At the back of a rolling robot pedestal, this piece holds the mains inlet (27.5 x 47.5 mm cutout, two M3 screws 40 mm apart), an M12 socket, a 40 mm loudspeaker, a 10 mm microphone and an M4 earth stud behind a window in the plastic cover. Measured from the steel foot plate that it stands on, the window is 146 mm wide and runs from 10 to 120 mm up; two M5 threads in the foot plate lie 15 mm inward of the panel's outer face, 70 mm either side of the middle, and the window's lining needs M3 threads on the middle line at 20 and 110 mm. Plugs push and pull with 60 N, at least 1,000 mm² must be open for cooling air yet closed to fingers, and we need 200 a year.

One bent sheet does the work of a panel and a bracket. It is 3 mm S235, cut by laser, with a 25 mm foot bent back for the two M5 screws. At 164 mm wide and 128 mm high it laps the window by 9 mm at each side and 8 mm at the top.

The stud earths the steel sheet, and a lead from it earths the frame; 3 mm holds six turns of an M3 thread, so inlet and lining need no nuts. A 60 N push on the inlet, 42 mm up, bends the sheet with 2.5 N m, or about 10 MPa across its full width.

Seven slots of 3.5 x 48 mm open 1,160 mm² for the air, and are too narrow for a finger. The loudspeaker sits behind seven 5 mm holes. Zinc plating protects the sheet.

CAD program (CadQuery, mm):

```python
"""Inlet panel, where it stands in the product: +X points out of the back, and Z is the height above the floor. The top of the foot plate, from which the brief measures, is at z = 172."""

import math
import cadquery as cq

CLEAR = {2.5: 2.9, 3: 3.4, 4: 4.5, 5: 5.5, 6: 6.6, 8: 9, 10: 11, 12: 13.5}


class LAST:
    socket_hole = 12.2


class SURROUND:  # lines the window down to the panel, and is centred in it by its slots
    screws = ((0, 192), (0, 282))


class CASTOR:
    h = 78


class PLATE:
    t = 20
    ballast_t = 20
    ballast = 3


BALLAST_TOP = CASTOR.h + PLATE.t + PLATE.ballast * PLATE.ballast_t


class FOOT_PLATE:
    t = 10
    panel_screws = ((206, -70), (206, 70))


SHIM = 4  # under the foot plate: picked from 1 to 8 in steps of 1, it takes up the scatter of plates and column
FOOT_TOP = BALLAST_TOP + SHIM + FOOT_PLATE.t


class INLET_PANEL:
    x = 221
    t = 3
    w = 164
    top = 300
    foot = 196
    inlet = (-42, 214)
    cutout = (27.5, 47.5)
    socket = (44, 205)
    speaker = (-36, 268)
    microphone = (12, 200)
    earth = (0, 232)


class OUTLETS:  # for the cooling air, in the inlet panel
    at = (38, 256)
    count = 7
    pitch = 7
    w = 3.5
    h = 48


def polar(r, angle, z=0.0):
    return cq.Vector(r * math.cos(math.radians(angle)), r * math.sin(math.radians(angle)), z)


PANEL_AT = cq.Workplane("YZ", origin=(INLET_PANEL.x, 0, 0))  # the inlet panel's outer face: X is the product's Y, Y its Z


def panel_cuts():
    p = INLET_PANEL
    grille = [p.speaker] + [(cq.Vector(*p.speaker) + polar(9, angle)).toTuple()[:2] for angle in range(0, 360, 60)]
    return ((LAST.socket_hole, [p.socket]), (6, [p.microphone]), (5, grille), (CLEAR[4], [p.earth]), (3, [*[(p.inlet[0] + x, p.inlet[1]) for x in (-20, 20)], *SURROUND.screws]))


def make_inlet_panel():
    p, foot = INLET_PANEL, FOOT_TOP
    panel = (
        cq.Workplane("XZ")
        .polyline([(p.foot, foot), (p.x, foot), (p.x, p.top), (p.x - p.t, p.top), (p.x - p.t, foot + p.t), (p.foot, foot + p.t)])
        .close()
        .extrude(p.w / 2, both=True)
    )
    for corner, radius in (((p.x, 0, foot), 2 * p.t), ((p.x - p.t, 0, foot + p.t), p.t)):
        panel = panel.edges(cq.selectors.NearestToPointSelector(corner)).fillet(radius)

    for d, places in panel_cuts():
        panel = panel.copyWorkplane(PANEL_AT).pushPoints(places).circle(d / 2).cutBlind(-p.t)

    cutout = cq.Sketch().rect(*p.cutout).vertices().fillet(1)  # IEC 60320 C14 with switch and fuse
    panel = panel.copyWorkplane(PANEL_AT).center(*p.inlet).placeSketch(cutout).cutBlind(-p.t)

    panel = (
        panel.copyWorkplane(PANEL_AT)
        .center(*OUTLETS.at)
        .rarray(OUTLETS.pitch, 1, OUTLETS.count, 1)
        .slot2D(OUTLETS.h, OUTLETS.w, 90)
        .cutBlind(-p.t)
    )

    return (
        panel.copyWorkplane(cq.Workplane("XY", origin=(0, 0, foot + p.t)))
        .pushPoints(FOOT_PLATE.panel_screws)
        .circle(CLEAR[5] / 2)
        .cutBlind(-p.t)
    )


result = make_inlet_panel()
```
